One of two uprights that carry a positioner's tilting head. Datum: the tilt axis, x forward, z up; y from the machine's middle.
- Inner face at y 129 mm. The head fills the space inside.
- Foot on a 50 mm tube, top at z −205, x −257 to 175.
- A 34 mm bearing bush on the axis, in line with the opposite upright. Its hub takes three M6 screws at radius 23.5 mm (90, 210, 330 degrees).
- Outside, a gear bracket: M6 at (−72, −141), (−72, −64), (16, −149), (32, −64); 6 mm dowels at (−28, −150), (−45, −62), placed after the gears are set.
- The table swings from above to the front. Its underside stays 66 mm from the axis. Below it, out to radius 150 mm, hang the bolts that hold the work, up to M12: heads by 3 mm, nuts by 6.3 mm, washers included.
- A toothed sector sweeps outside from y 165, its screw ends from y 163.
- Loads: 1.9 kN down or 2.5 kN along x at the bush, 215 N m through the bracket.
- 300 a year.

The head fills the inside, so all stiffening must go outward, and the sector's screws leave 34 mm there. The plate is 6 mm S355MC, a cold-forming grade, laser-cut, with flanges folded out along its sloping rear edge and its front edge. They are 30 mm deep overall and pass those screws by 4 mm. The foot is about 255 mm long, for the weld to the tube.

The table decides the upper front corner. Left square, the web's corner would lie 65.9 mm from the axis, against an underside at 66. It is cut back by a bevel, and the front flange stops 12 mm above the axis. The nearest point is then 57.3 mm out, which leaves more than 8 mm to the table but only 2.4 mm to an M12 nut under it. A bolt whose end would stand out of its nut must therefore go in from below: its head leaves 5.7 mm.

Welding pulls the frame, so the 34.1 mm bush seat is bored afterwards, in line with the opposite plate. The M6 holes are drilled and tapped on the welded frame too. The dowel holes are drilled through the bracket once the gears mesh properly.

CAD program (FreeCAD, mm):

```python
"""Far side plate, drawn flat: x is the brief's x, y is its z, and -z is its y, counted from the inner face at 129."""

import math
import FreeCAD as App
import Part
from FreeCAD import Vector

X = Vector(1, 0, 0)
Z = Vector(0, 0, 1)


def polar(r, angle):
    return r * math.cos(math.radians(angle)), r * math.sin(math.radians(angle))


AXIS_H = 255
SKID_TUBE = (50, 50, 3, 6)
SIDE_T = 6
SIDE_BEND = 6
SIDE_FLANGE = 30
SIDE_FOOT, SIDE_TOP, SIDE_HEEL, SIDE_FRONT, SIDE_SLOPE = SKID_TUBE[1] - AXIS_H, 49, -211, 44, 64
SIDE_BEVEL, FRONT_FLANGE_TOP = 21, 12  # both stop short of the work bolts under the tilted table
HUB_SCREWS = [polar(23.5, a) for a in (90, 210, 330)]
BUSH_D = 34
BUSH_SEAT = BUSH_D + 0.1
BRACKET_SCREWS = [(-72, -141), (-72, -64), (16, -149), (32, -64)]
BRACKET_PINS = [(-28, -150), (-45, -62)]


def rod(d, start, way, length):
    return Part.makeCylinder(d / 2, length, start, way)


def sheet(points, thickness):
    """A sheet from XY through corners (x, y) or (x, y, radius); thickness is a vector along Z."""
    corners = [Vector(p[0], p[1], 0) for p in points]
    solid = Part.Face(Part.makePolygon(corners + corners[:1])).extrude(thickness)
    for x, y, r in (p for p in points if len(p) == 3):
        middle = Vector(x, y, 0) + thickness * 0.5
        solid = solid.makeFillet(r, [e for e in solid.Edges if e.CenterOfMass.distanceToPoint(middle) < 0.01])
    return solid


def flange(start, end, out, up, t, r, high):
    """A square bend along start to end, which lie on the sheet's inner face; high is measured outside."""
    def at(x, y):
        return start + out * x + up * y

    def on_bend(radius):
        x, y = polar(radius, -45)
        return at(x, r + y)

    leg = Part.makePolygon([at(r + t, r), at(r + t, high - t), at(r, high - t), at(r, r)])
    inner = Part.Arc(at(r, r), on_bend(r), at(0, 0)).toShape()
    edge = Part.LineSegment(at(0, 0), at(0, -t)).toShape()
    outer = Part.Arc(at(0, -t), on_bend(r + t), at(r + t, r)).toShape()
    section = Part.Face(Part.Wire(leg.Edges + [inner, edge, outer]))
    return section.extrude(end - start)


def side_plate(way):
    """The web stands on XY about the tilt axis; its flanges point outward, along way."""
    slope, top = Vector(*polar(1, SIDE_SLOPE), 0), SIDE_HEEL + (SIDE_TOP - SIDE_FOOT) / math.tan(math.radians(SIDE_SLOPE))
    heel = Vector(SIDE_HEEL, SIDE_FOOT, way * SIDE_T)
    web = sheet([
        (SIDE_HEEL, SIDE_FOOT),
        (SIDE_FRONT, SIDE_FOOT),
        (SIDE_FRONT, SIDE_TOP - SIDE_BEVEL - 3),
        (SIDE_FRONT - SIDE_BEVEL, SIDE_TOP, 3),
        (top, SIDE_TOP, 5),
    ], Z * (way * SIDE_T))
    back = flange(heel, heel + slope * 264, Z.cross(slope), Z * way, SIDE_T, SIDE_BEND, SIDE_FLANGE)
    front = flange(Vector(SIDE_FRONT, SIDE_FOOT, way * SIDE_T), Vector(SIDE_FRONT, FRONT_FLANGE_TOP, way * SIDE_T), X, Z * way, SIDE_T, SIDE_BEND, SIDE_FLANGE)
    holes = [rod(BUSH_SEAT, Vector(0, 0, 0), Z * way, SIDE_T)]
    for x, y in HUB_SCREWS:
        holes.append(rod(6, Vector(x, y, 0), Z * way, SIDE_T))
    return web.fuse([back, front]).removeSplitter().cut(holes)


plate = side_plate(-1)
plate = plate.cut([rod(6, Vector(x, y, 0), Z * -1, SIDE_T) for x, y in BRACKET_SCREWS + BRACKET_PINS])

result = plate.removeSplitter()
Part.show(result)
```
